We need the piece that joins a levelling foot and a castor to each lower corner of a 700 kg soldering cell. It goes against the underside of a 60 mm wide aluminium rail, 50 mm above the floor. The rail has two lengthwise slots, 15 mm either side of its middle, that take M6 nuts.

Datum is the foot's axis, on the rail's middle line, 55 mm from the rail's end. The foot has an M12 stem, which reaches 20 mm into the rail through a 12.5 mm hole in the rail's underside. The castor also has an M12 stem, 11.5 mm long, with no hole in the rail above it; its axis is 85 mm further in, and it stands 36 mm tall below its seat. It must clear the floor when the feet are down. On an uneven floor two feet may carry everything, 3.4 kN each. Both stems are turned by hand during installation. Dry indoor floor; 160 a year.

The foot and castor need strong threads, which the aluminium rail can't offer. A flat steel plate gives them and lies against the rail, so the load passes straight up and hardly bends it.

It is 12 mm thick. That gives each M12 stem about a full diameter of thread, and leaves the castor 50 - 12 - 36 = 2 mm clear of the floor. At 170 x 56 mm it covers both stems and stays inside the rail's width.

Three 6.6 mm holes line up with the slots, 15 mm off the middle: two between foot and castor, and one at the outer end. The stems push the plate against the rail, so the M6 screws only hold it in place.

The outline is laser-cut with 4 mm corners, then drilled and tapped. Zinc plating protects it where paint would be scraped off by the stems.

The model, in FreeCAD:

```python
"""Foot plate. Under each end of a side rail: x runs inward along the rail."""

import FreeCAD as App
import Part
from FreeCAD import Vector

CLEAR = {3: 3.4, 4: 4.5, 5: 5.5, 6: 6.6, 8: 9.0, 10: 11.0, 12: 13.5}
FOOT_PLATE = 170
FOOT_PLATE_WIDE = 56
FOOT_PLATE_THICK = 12
FOOT_PLATE_SCREWS = [(-32, 15), (25, -15), (25, 15)]
CASTOR_AT = 85
FOOT_PLATE_TAPS = [(0, 0), (CASTOR_AT, 0)]


def rods(points, d, depth):
    """Cylinders that go through the plate, to be cut as holes."""
    return [Part.makeCylinder(d / 2, depth, Vector(x, y, 0)) for x, y in points]


def plate(length, width, thick, radius=0, centre=(0, 0), z=0):
    """A flat blank with round corners."""
    corner = Vector(centre[0] - length / 2, centre[1] - width / 2, z)
    blank = Part.makeBox(length, width, thick, corner)
    if radius:
        upright = [e for e in blank.Edges if e.BoundBox.ZLength > thick / 2]
        blank = blank.makeFillet(radius, upright)
    return blank


part = plate(FOOT_PLATE, FOOT_PLATE_WIDE, FOOT_PLATE_THICK, 4, (FOOT_PLATE / 2 - 45, 0))
part = part.cut(rods(FOOT_PLATE_SCREWS, CLEAR[6], FOOT_PLATE_THICK))
part = part.cut(rods(FOOT_PLATE_TAPS, 12, FOOT_PLATE_THICK))

result = part
Part.show(result)
```
